- Keeps two linear ball bushes apart inside one bore of a sliding block.
- Bore: 32 mm, straight through, 154 mm long.
- Bushes: 32 mm outside, 42 mm long, one near each end. A retaining ring holds each from outside, with its inner face 4.3 mm in from the block's end.
- A 20 mm rod runs through the bushes and must never touch the spacer.
- Load: only the bushes' drag along the rod; the rings take the rest.
- Must go in by hand, and leave the rings free to snap home.
- 1,200 a year.

The bushes leave 154 - 2 × (4.3 + 42) = 61.4 mm between them. I make the spacer 61.3 mm long: the 0.1 mm of play lets the last retaining ring snap into its groove, yet the bushes can hardly creep.

Drawn 6061 tube, 31.75 mm outside and 25.4 mm inside, already has useful diameters, so the only work is parting it off and facing it to length. The outside slips into the 32 mm bore with 0.25 mm to spare. The inside stands 2.7 mm clear of the rod all round. The 3.2 mm wall gives each bush's end a broad face to rest on.

A second pair of ring grooves deep in the bore would also hold the bushes, but it is harder to cut and to reach than a piece of tube.

The part in build123d (millimetres):

```python
"""Bush spacer."""

from build123d import *

SLIDE_H = 154
BUSH_L = 42
BUSH_IN = 4.3
SPACER_D, SPACER_BORE, SPACER_L = 31.75, 25.4, SLIDE_H - 2 * (BUSH_IN + BUSH_L) - 0.1


def turn(*profile, mode=Mode.ADD):
    """Revolves a closed profile of (diameter, height) about z."""
    with BuildSketch(Plane.XZ, mode=Mode.PRIVATE) as half:
        Polygon(*[(d / 2, z) for d, z in profile], align=None)
    revolve(half.sketch.faces(), Axis.Z, mode=mode)


outside = SPACER_D
bore = SPACER_BORE
height = SPACER_L

with BuildPart() as ring:
    turn((bore, 0), (outside, 0), (outside, height), (bore, height))

result = ring.part
```
